- Upper bearing of a mower's swivelling nose wheel; takes both the nose's weight and side load.
- Heights above ground, on the swivel axis, mm.
- Housing: a blind ABS bore, 13.4 across at 108 and tapering to 13.05 at its closed end, 124.
- Spindle: steel, 8 mm, its end at 122 and chamfered 0.5, with a 4.1 mm pocket in that end. Turns endlessly.
- When the nose is lifted, the spindle must fall 8 at once under its own 1.4 N. Grease seals it in its bearings.
- The space below, from 96 to 108, is open to the air. A cross pin there reaches up to 107.
- Loads: 60 N axially over bumps; 246 N sideways when the mower hits a root.
- Must stay in place without screws or glue.
- 20,000 a year.

The hard part is the fall. A greased spindle leaving a blind bore pulls a vacuum: 50 mm² × 0.1 MPa = 5 N, more than three times its weight. So the bush carries its own air way. A groove 0.7 deep, and 1.5 wide at the top but 1.2 at the mouth, as draft, runs up its outside and across its top, and a 2 mm hole through the floor lets air in over the spindle.

Acetal runs well on steel with a little grease. The spindle's end bears on a floor 2 thick that is backed by the housing. On the ring round the pocket, 60 N gives about 2.4 MPa. Sideways, 246 N over 8 × 13 is about 2.4 MPa on average.

The outside follows the housing's taper, 0.03 larger in radius, so it presses home and stays. The bore is 8.2 at the floor and opens slightly toward the mouth, as draft. The bush ends at 108, 1 above the cross pin.

The model, in CadQuery:

```python
"""Thrust bush. Greased. The spindle's end bears on its floor, and carries the nose."""

from math import radians, tan
import cadquery as cq

WELL_Z = 88
ROD_TOP = 122
BUSH_BORE = 8.2
THRUST_BUSH = (108, 124)
TOWER_BORE = 13.8
TOWER_DRAFT = 0.6
AIR_HOLE, AIR_GROOVE = 2, (1.5, 0.7)  # a dry way outside the bush lets air in over the spindle as it drops; the groove's width at the top, and its depth


def rib(a, b, z0, z1, thick=2.0, draft=0.5):
    """A rib along x from a to b, with its root at z0."""
    inset = abs(z1 - z0) * tan(radians(draft))
    return (
        cq.Workplane("XY", origin=((a + b) / 2, 0, z0))
        .rect(b - a, thick)
        .workplane(offset=z1 - z0)
        .rect(b - a - 2 * inset, thick - 2 * inset)
        .loft(ruled=True)
    )


def tower_r(z):
    return TOWER_BORE / 2 - (z - WELL_Z) * tan(radians(TOWER_DRAFT))


(low, high), bore, (wide, deep) = THRUST_BUSH, BUSH_BORE / 2, AIR_GROOVE
air_r = AIR_HOLE / 2
bush = (
    cq.Workplane("XZ")
    .polyline([
        (bore + 0.8, low),
        (tower_r(low) + 0.03, low),
        (tower_r(high - 0.5) + 0.03, high - 0.5),
        (tower_r(high) - 0.5, high),
        (air_r, high),
        (air_r - (high - ROD_TOP) * tan(radians(1.0)), ROD_TOP),
        (bore, ROD_TOP),
        (bore + 0.13, low + 0.8),
    ])
    .close()
    .revolve(360, (0, 0, 0), (0, 1, 0))
)
# The air goes up the outside, across the top and through the floor
for inner, foot in ((tower_r(high) - deep, low - 1), (0, high - deep)):
    bush = bush.cut(rib(inner, TOWER_BORE, high, foot, wide, TOWER_DRAFT))

result = bush
```
